Needed: 1,600 a year of the ends that close a compressor's air receivers. The end is welded to a cylindrical shell, 364 mm inside and 370 mm outside, from the outside only, since nobody can reach in. It may stand out at most 130 mm from the shell's edge. On its axis it carries a threaded socket with a 24.8 mm tail and a 30 mm shoulder, also welded from outside. The safety valve lifts at 11 bar and the water test is at 16.5 bar; the inside is damp.

A flat end would bend under pressure, so this one is domed: a 260 mm crown radius runs into a 62 mm knuckle. With the usual shape factor of 1.26, the stress at 11 bar is 1.1 × 260 × 1.26 / (2 × 3) = 60 MPa in 3 mm S235. It stands 117 mm out from the shell.

The rim steps in by 3.2 mm and enters the shell by 14 mm, with 0.2 mm of play a side. The end thus centres itself and backs its own weld, while its body stays flush with the shell's outside.

It is spun over a mandrel, which costs far less than a deep-drawing die. The stepped rim is narrower than the body behind it, so the mandrel must come apart to release the piece. The 25.3 mm centre hole takes the socket's tail.

The part in CadQuery (millimetres):

```python
"""Dished end, dome down: z = 0 is the inside of the crown, and the shell's edge is at z = 114."""

from math import acos, asin, cos, sin
import cadquery as cq

G12 = (20.955, 1.814)
TANK_D = 370
TANK_T = 3
CROWN_R, KNUCKLE_R, END_STRAIGHT, JOGGLE_R, END_LAP = 260, 62, 1, 9, 14
END_DEPTH = 114  # from the inside of the crown to the shell
LARGE_SOCKET = (30, 25, G12, 19, 6)


def end_mandrel(thickness=0):
    """The solid inside the end, grown by thickness below and around."""
    r = TANK_D / 2 - TANK_T
    crown = asin((r - KNUCKLE_R) / (CROWN_R - KNUCKLE_R))
    joggle = acos(1 - (TANK_T + 0.2) / 2 / JOGGLE_R)
    crown_r, joggle_r = CROWN_R + thickness, JOGGLE_R + thickness
    knuckle_z = CROWN_R - (CROWN_R - KNUCKLE_R) * cos(crown)
    joggle_z = knuckle_z + END_STRAIGHT
    lap_r = r - (TANK_T + 0.2) + thickness
    top = END_DEPTH + END_LAP
    return (
        cq.Workplane("XZ")
        .moveTo(0, -thickness)
        .threePointArc(
            (crown_r * sin(crown / 2), CROWN_R - crown_r * cos(crown / 2)),
            (crown_r * sin(crown), CROWN_R - crown_r * cos(crown)),
        )
        .tangentArcPoint((r + thickness, knuckle_z), relative=False)
        .lineTo(r + thickness, joggle_z)
        .tangentArcPoint(
            (r - JOGGLE_R + joggle_r * cos(joggle), joggle_z + joggle_r * sin(joggle)),
            relative=False,
        )
        .tangentArcPoint((lap_r, joggle_z + 2 * JOGGLE_R * sin(joggle)), relative=False)
        .lineTo(lap_r, top)
        .lineTo(0, top)
        .close()
        .revolve(360, (0, 0, 0), (0, 1, 0))
    )


end = end_mandrel(TANK_T).cut(end_mandrel())
end = end.cut(
    cq.Workplane("XY").circle(LARGE_SOCKET[1] / 2 + 0.15).extrude(2 * TANK_T, both=True)
)

result = end
```
